The free end of a music box drum needs a plug that also serves as its bearing. Take the drum shell's end face as datum, outward positive.

- Shell: steel, bore 11.4 mm with a 0.15 mm chamfer, outside 13 mm. From 3 mm inside the end face, a flat stands in the bore, 5.26 mm from the axis. The plug is pressed in and stays.
- Pivot: a fixed steel screw on the drum's axis. Its taper narrows inward from 3.5 mm, at 2.93 mm, to 2.4 mm, at 1.93 mm. A 2.4 mm nose follows, 1.5 mm long.
- The drum turns on this pivot with up to 0.09 mm of end play and as little side play as possible.
- The pivot's lug begins at 3.6 mm.
- Load: about 1 N across the axis, at some 4 turns a minute, with a little grease.
- 500,000 a year.

Acetal runs quietly on steel and can be moulded with the bearing in place, so plug and bearing are one piece.

The bearing is a tapered seat with the same slope as the screw. With 0.09 mm of end play the two cones stand at most about 0.05 mm apart at the side, closer than a plain moulded hole would allow. Behind the seat, a 2.55 mm hole clears the screw's nose.

The spigot is hollow, 2.8 mm long and 11.49 mm across, a 0.09 mm press in the bore. Its 1.2 mm wall yields as it enters, helped by a 0.3 mm lead-in. At 3 mm its tip, 5.4 mm in radius, would touch the flat in the bore just as the flange meets the shell, which would leave nothing for tolerances. The spigot therefore ends 0.2 mm short of the flat, so that the flange always seats first.

A flange, 15.4 mm across and 2.9 mm thick, stops against the shell and stays 0.7 mm short of the lug. It is recessed from outside, which leaves a rim and a web of about 1.2 mm and avoids sink marks.

The model, in FreeCAD:

```python
"""End cap. The flange's front lies on z = 0, with the spigot above and the pivot's tapered seat below."""

from math import radians, tan
import FreeCAD as App
import Part
from FreeCAD import Vector

PLAY = 0.15
DRAFT = 1
BLEND_R = 0.4
FLANGE_D = 15.4
END_FLANGE_T = 2.9
END_BORE_D = 11.4
SPIGOT_L = 2.8  # ends 0.2 short of the flat in the drum's bore, so that the flange seats first
CAP_WALL = 1.2
CAP_HUB_D = 4.8
LEAD_IN = 0.3
SPIGOT_PRESS = 0.09  # the hollow spigot is so much larger than its bore
PIVOT_D = 4
PIVOT_PITCH = 0.5
NOSE_D = 2.4
TAPER_L = 1
PIVOT_ROOT_D = PIVOT_D - PIVOT_PITCH


def lean(height):
    return height * tan(radians(DRAFT))


def turned(profile):
    """A solid of revolution about z through (radius, z) points."""
    points = [Vector(r, 0, z) for r, z in profile]
    face = Part.Face(Part.makePolygon(points + points[:1]))
    return face.revolve(Vector(0, 0, 0), Vector(0, 0, 1), 360)


def rings(body, z, inner, outer):
    """The circular edges at one height, between two radii."""
    circles = [e for e in body.Edges if isinstance(e.Curve, Part.Circle)]
    return [e for e in circles if abs(e.Curve.Center.z - z) < 0.01 and inner < e.Curve.Radius < outer]


def spigot(bore):
    """The hollow plug of a cap, above z = 0."""
    r = (bore + SPIGOT_PRESS) / 2
    return turned([(r, 0), (r, SPIGOT_L - LEAD_IN), (r - LEAD_IN, SPIGOT_L), (r - CAP_WALL, SPIGOT_L), (r - CAP_WALL - 2 * lean(SPIGOT_L), 0)])


rim, hub, hole, t = FLANGE_D / 2, CAP_HUB_D / 2 + LEAD_IN, (NOSE_D + PLAY) / 2, END_FLANGE_T
taper = TAPER_L * (PIVOT_ROOT_D - NOSE_D - PLAY) / (PIVOT_ROOT_D - NOSE_D)

cap = turned([(0, -t), (rim - lean(t), -t), (rim, 0), (0, 0)])
cap = cap.makeFillet(BLEND_R, rings(cap, -t, 0, rim))
cap = cap.fuse(spigot(END_BORE_D))
cap = cap.cut(turned([(hub, -t), (rim - CAP_WALL, -t), (rim - CAP_WALL - 2 * lean(t), -CAP_WALL), (hub + 2 * lean(t), -CAP_WALL)]))
cap = cap.makeFillet(BLEND_R, rings(cap, -CAP_WALL, 0, rim) + rings(cap, 0, 0, END_BORE_D / 2 - CAP_WALL))
cap = cap.cut(turned([(0, -t), (PIVOT_ROOT_D / 2, -t), (hole, taper - t), (hole, 0), (0, 0)]))

result = cap
Part.show(result)
```
